The fixed friction face of a spring-applied brake in a servo motor. Angles are about the motor axis, with 90 degrees at the top.

- A friction disc with a lining from 98 to 122 diameter presses on its rear face with 1600 N.
- Six M5 countersunk screws, on a 132.5 circle at 0, 60, 120 degrees and so on, clamp it against spacers of 9 diameter.
- In front, winding leads come within about 2 mm, so nothing may stand proud there.
- A splined hub of 70 diameter turns in its middle.
- Two leads of 1.3 mm pass its rim at the top, at radius 73, on their way to a hatch.
- The housing round it has a bore of 150.
- 4,000 a year.

A flat ring with one notch needs no die: it is laser cut from mild steel plate, and both faces are ground, because the disc bears on one and the brake's gap depends on it lying flat.

The thickness is 4.6. The countersinks are 11.2 wide and 2.85 deep, so the heads sink flush and 1.75 of plain hole remains below them. Each screw takes 1600 / 6 = 267 N, little for M5.

The outside is 146. The countersinks reach radius 71.85, so 1.15 of rim is left, and the housing still clears by 2. The 80 bore leaves 5 round the hub and backs the whole lining.

At the top a notch 14 wide is cut in to radius 67.5. The leads pass through it well outside the lining.

The part in FreeCAD (millimetres):

```python
"""Brake plate."""

import math
import FreeCAD as App
import Part
from FreeCAD import Vector

BRAKE_PCD = 132.5
SPACERS = 6
BRAKE_PLATE_D, BRAKE_PLATE_BORE, BRAKE_PLATE_T, SINK_D = 146, 80, 4.6, 11.2
LEAD_WAY_W, LEAD_WAY_R = 14, 67.5  # notch in plate and armature, by which the brake's supply leads reach the hatch
CLEARANCE = {3: 3.4, 4: 4.5, 5: 5.5}


def polar(r, angle):
    return r * math.cos(math.radians(angle)), r * math.sin(math.radians(angle))


def circle_of(pcd, count, start=0):
    return [polar(pcd / 2, start + 360 * k / count) for k in range(count)]


SPACER_SPOTS = circle_of(BRAKE_PCD, SPACERS)


def pad(w, h, r, t, x=0, y=0, z=0):
    box = Part.makeBox(w, h, t, Vector(x - w / 2, y - h / 2, z))
    upright = [e for e in box.Edges if e.BoundBox.ZLength > t / 2]
    return box.makeFillet(r, upright)


def lead_way(t):
    return pad(LEAD_WAY_W, 2 * LEAD_WAY_W, 2, t, 0, LEAD_WAY_R + LEAD_WAY_W)


plate = Part.makeCylinder(BRAKE_PLATE_D / 2, BRAKE_PLATE_T)
plate.rotate(Vector(0, 0, 0), Vector(0, 0, 1), 90)  # seam falls in the notch
plate = plate.cut(Part.makeCylinder(BRAKE_PLATE_BORE / 2, BRAKE_PLATE_T))
plate = plate.cut(lead_way(BRAKE_PLATE_T))

hole_r, sink_r = CLEARANCE[5] / 2, SINK_D / 2
for x, y in SPACER_SPOTS:
    plate = plate.cut(Part.makeCylinder(hole_r, BRAKE_PLATE_T, Vector(x, y, 0)))
    plate = plate.cut(Part.makeCone(sink_r, hole_r, sink_r - hole_r, Vector(x, y, 0)))

result = plate.removeSplitter()
Part.show(result)
```
